- One of 220 sheets that make the 110 mm long stator core of a two-pole, 50 Hz, 2.5 kW alternator.
- All sizes from the shaft's axis. A rotor of 89 mm diameter turns inside, with an air gap of 0.5 mm.
- The core's ends sit in two registers of 160.04 mm bore, which centre it.
- Flux per pole: 5.7 mWb, alternating.
- The core must hold a main winding of 228 turns, each of two 1.1 mm wires, and a smaller excitation winding. Both are wound in place over slot liners.
- The sheets must line up slot to slot and become one body before winding.
- Cooling air passes the core; the losses end up as heat in the winding.
- 11 million a year.

Alternating flux decides the material: M400-50A electrical steel, 0.5 mm thick. The core weighs about 9.4 kg, so at 4 W/kg it loses some 38 W.

The outside is 160 mm, for 0.04 mm of play in the registers, and the bore 90 mm for the air gap. Thirty slots, 16 × 5.5 mm, leave 17 mm of rim behind them. Half the pole flux passes there: 2.85 mWb / (17 × 110 mm) = 1.5 T. The teeth are 4.9 mm wide at their narrowest.

The slots total about 2,400 mm². The main winding's copper takes 870 mm² of that, which leaves room for liners and the excitation winding. Each slot opens to the bore by 2.5 mm, so 1.1 mm wires drop in.

Six grooves in the rim, 1.5 mm deep and each behind a tooth, line up the stack and take weld seams along it. One stroke of a compound die cuts everything, so bore, slots and rim run true.

The model, in FreeCAD:

```python
"""Stator lamination."""

import FreeCAD as App
import Part
from FreeCAD import Vector

STATOR_D = 160
STATOR_BORE = 90
SHEET, SEAMS = 0.5, 6  # the core is stacked to its length under a press, within one sheet
SLOTS = 30
SLOT_R = 55
SLOT_SIZE = (16, 5.5)

ORIGIN = Vector(0, 0, 0)
Z = Vector(0, 0, 1)


def polar_array(shape, start, count):
    """Copies of the shape, evenly spaced about the Z axis."""
    return [shape.rotated(ORIGIN, Z, start + i * 360 / count) for i in range(count)]


# the closing edge of the rim falls in a groove, so that no face is split there
ring = Part.makeCylinder(STATOR_D / 2, SHEET).rotated(ORIGIN, Z, 30)
ring = ring.cut(Part.makeCylinder(STATOR_BORE / 2, 3 * SHEET, Vector(0, 0, -SHEET)))

length, width = SLOT_SIZE
r = width / 2
x1 = SLOT_R - length / 2 + r
x2 = SLOT_R + length / 2 - r
z = -SHEET
slot_wire = Part.Wire([
    Part.LineSegment(Vector(x1, -r, z), Vector(x2, -r, z)).toShape(),
    Part.Arc(Vector(x2, -r, z), Vector(x2 + r, 0, z), Vector(x2, r, z)).toShape(),
    Part.LineSegment(Vector(x2, r, z), Vector(x1, r, z)).toShape(),
    Part.Arc(Vector(x1, r, z), Vector(x1 - r, 0, z), Vector(x1, -r, z)).toShape(),
])
slot = Part.Face(slot_wire).extrude(Vector(0, 0, 3 * SHEET))

mouth = Part.makeBox(6, 2.5, 3 * SHEET, Vector(STATOR_BORE / 2 + 1 - 3, -1.25, -SHEET))

groove = Part.makeCylinder(2.5, 3 * SHEET, Vector(STATOR_D / 2 + 1, 0, -SHEET))

result = ring.cut(polar_array(slot, 0, SLOTS))
result = result.cut(polar_array(mouth, 0, SLOTS))
result = result.cut(polar_array(groove, 30, SEAMS))  # the grooves line up the slots, and take the welds along the stack

Part.show(result)
```
